Design one of the two contacts on a robotic mower's tail that meet the spring fingers of its charging dock.

- Datum: the tail panel's mounting plane, at the middle of the contact's height; outward is positive.
- The dock's finger lands up to 20 mm above or below the middle and presses inward.
- The plastic panel is moulded round the contact. Its wall lies between -0.2 and 2.2, with a ridge to 4.4 behind the contact face. The ridge is 53 high and 8.6 wide.
- A lead is soldered on behind the wall, and needs 5 mm of free metal there.
- Carries 7 A at 25.2 V.
- The contact must not pull out or rattle after years of docking.
- Outdoors, wet, with grass sap; -10 to 40 °C.
- 160,000 a year.

A finger that lands 20 mm high or low needs at least 40 mm of flat contact, and the current has to get through the wall to a solder joint.

One bent strip does both. It is stamped from 1 mm brass C260, 6 mm wide, into a staple 50.8 mm long. With outer bends of 2 mm, 46.8 mm stays flat. Both legs pass through the wall and end 8.8 mm behind it, so the lead can be soldered to either.

Each leg has a 2 mm hole that lies wholly within the wall's thickness. The panel's plastic fills it and locks the strip against pulling.

Brass bends and solders well, and nickel plating keeps the contact face from tarnishing. Over about 40 mm of a 6 mm² section the resistance is near 0.4 milliohm, so 7 A makes only 0.02 W of heat.

The part in FreeCAD (millimetres):

```python
"""Charging strip."""

import FreeCAD as App
import Part
from FreeCAD import Vector

STRIP, STRIP_KEY_Z = (24.4, 4.4, -9, 6), 0.9  # half span, bed, tip, width; hole in each leg


def rounded_block(half, bottom, top, width, radius):
    """A block centred on X and Y, with its two top edges along X rounded."""
    block = Part.makeBox(width, 2 * half, top - bottom, Vector(-width / 2, -half, bottom))
    edges = [e for e in block.Edges
             if abs(e.CenterOfMass.y) > half - 0.01 and e.CenterOfMass.z > top - 0.01]
    return block.makeFillet(radius, edges)


half, bed, tip, width = STRIP
strip = rounded_block(half + 1, tip, bed + 1, width, 2)
strip = strip.cut(rounded_block(half, tip - 1, bed, width + 2, 1))

hole = Part.makeCylinder(1, 2 * (half + 2), Vector(0, -half - 2, STRIP_KEY_Z), Vector(0, 1, 0))
strip = strip.cut(hole)  # the plastic locks in these holes

result = strip
Part.show(result)
```
